On a small brushed motor, this gear drives a propeller's acetal wheel, which must turn at 6,800 rpm when the motor runs at 34,600 rpm. The wheel has 56 teeth of module 0.4, 20° pressure angle and −0.35 profile shift, its axis is 13.4 mm from the motor's, and its 2 mm face lies 1.65 to 3.65 mm from the motor's front face. The motor shaft is plain, 1 mm across, and reaches 5 mm from the front face, through a front boss 0.5 mm high; a wall lies 6.2 mm from the front face, torque is 1.2 mN m running and 1.8 mN m at spin-up, dust can get in, and four go into each of 100,000 craft a year.

34,600 / 6,800 is 5.09, so 56 wheel teeth call for 11 here. So few teeth would be undercut at standard proportions; a shift of +0.35 all but removes that and, against the wheel's −0.35, keeps the centres at 0.4 × 67 / 2 = 13.4 mm.

The tooth force is small: 1.8 mN m / 2.2 mm = 0.8 N at spin-up. A moulding in PA6 carries it and runs well against acetal.

The harder task is to grip a plain 1 mm shaft. The bore is 0.94 mm, an interference of 0.06 mm, with 1.4 mm of wall under the tooth roots. It is blind and 4.1 mm deep, so the shaft bottoms on a 0.7 mm floor and sets the gear's height without a gauge. The gear is 4.8 mm long for the sake of that grip; it covers the wheel's whole face and ends 0.5 mm short of the wall.

The model, in OpenSCAD:

```openscad
// Pinion. Its closed end lies on z = 0; the bore opens upward, toward the motor, whose front face is at z = 5.7.

$fn = 96;

MODULE = 0.4;
PINION_TEETH = 11;
SHIFT = 0.35;
BACKLASH = 0.08;
MOTOR_SHAFT_D = 1;
PRESS = 0.06;
PINION_L = 4.8;
PINION_FLOOR = 0.7;
PINION_BORE = MOTOR_SHAFT_D - PRESS;
STEPS = 8; // facets between two points of a flank

function polar(r, a) = r * [cos(a), sin(a)];
function involute(a) = tan(a) * 180 / PI - a;

// Slope at point i of the cubic through points i, j, k and l, at parameters t.
function weight(t, i, j, k, l) =
    (t[i] - t[k]) * (t[i] - t[l]) / ((t[j] - t[k]) * (t[j] - t[l]) * (t[j] - t[i]));
function end_slope(p, t, i, j, k, l) =
    (p[j] - p[i]) * weight(t, i, j, k, l)
    + (p[k] - p[i]) * weight(t, i, k, j, l)
    + (p[l] - p[i]) * weight(t, i, l, j, k);

function hermite(p, q, m, n, h, u) =
    p * (1 + 2 * u) * pow(1 - u, 2) + m * h * u * pow(1 - u, 2)
    + q * u * u * (3 - 2 * u) - n * h * u * u * (1 - u);

// A smooth cubic spline through five points, spaced by chord length.
function spline(p) =
    let (
        h = [for (i = [0:3]) norm(p[i + 1] - p[i])],
        t = [0, h[0], h[0] + h[1], h[0] + h[1] + h[2], h[0] + h[1] + h[2] + h[3]],
        d = [for (i = [0:3]) (p[i + 1] - p[i]) / h[i]],
        r = [for (i = [1:3]) 3 * (h[i] * d[i - 1] + h[i - 1] * d[i])],
        w = [for (i = [1:3]) 2 * (h[i - 1] + h[i])],
        first = end_slope(p, t, 0, 1, 2, 3),
        last = end_slope(p, t, 4, 3, 2, 1),
        low = r[0] - h[1] * first,
        high = r[2] - h[2] * last,
        middle = (r[1] - low * h[2] / w[0] - high * h[1] / w[2])
            / (w[1] - h[2] * h[0] / w[0] - h[1] * h[3] / w[2]),
        m = [first, (low - h[0] * middle) / w[0], middle, (high - h[3] * middle) / w[2], last]
    )
    [
        for (i = [0:3], s = [0:STEPS - 1])
            hermite(p[i], p[i + 1], m[i], m[i + 1], h[i], s / STEPS),
        p[4]
    ];

// A straight bore for a press fit, with a lead-in at its mouth.
module seat(d, mouth, bottom, lead = 0.3) {
    rotate_extrude()
        polygon([
            [0, bottom], [d / 2, bottom], [d / 2, mouth - lead],
            [d / 2 + lead, mouth], [d / 2 + lead, mouth + 0.2], [0, mouth + 0.2]
        ]);
}

// Involute teeth at 20 degrees, the first on +X.
module gear_outline(teeth, shift) {
    pitch = MODULE * teeth / 2;
    angle = 20;
    base = pitch * cos(angle);
    tip = pitch + MODULE * (1 + shift);
    root = pitch - MODULE * (1.25 - shift);
    half = (MODULE * (PI / 2 + 2 * shift * tan(angle)) - BACKLASH / 2) / (2 * pitch) * 180 / PI
        + involute(angle);
    radii = [for (k = [0:4]) root + (tip - root) * k / 4];
    side = spline([for (r = radii) polar(r, half - involute(acos(min(base / r, 1))))]);
    n = len(side);
    gap = 180 / teeth;

    tooth = [
        for (p = side) [p[0], -p[1]],
        [tip, 0],
        for (i = [n - 1:-1:0]) side[i],
        for (s = [1:7]) polar(root, half + 2 * (gap - half) * s / 8)
    ];

    polygon([
        for (k = [0:teeth - 1], p = tooth)
            let (a = 360 * k / teeth)
            [p[0] * cos(a) - p[1] * sin(a), p[0] * sin(a) + p[1] * cos(a)]
    ]);
}

module pinion() {
    difference() {
        linear_extrude(height = PINION_L)
            gear_outline(PINION_TEETH, SHIFT);
        seat(PINION_BORE, PINION_L, PINION_FLOOR);
    }
}

pinion();
```
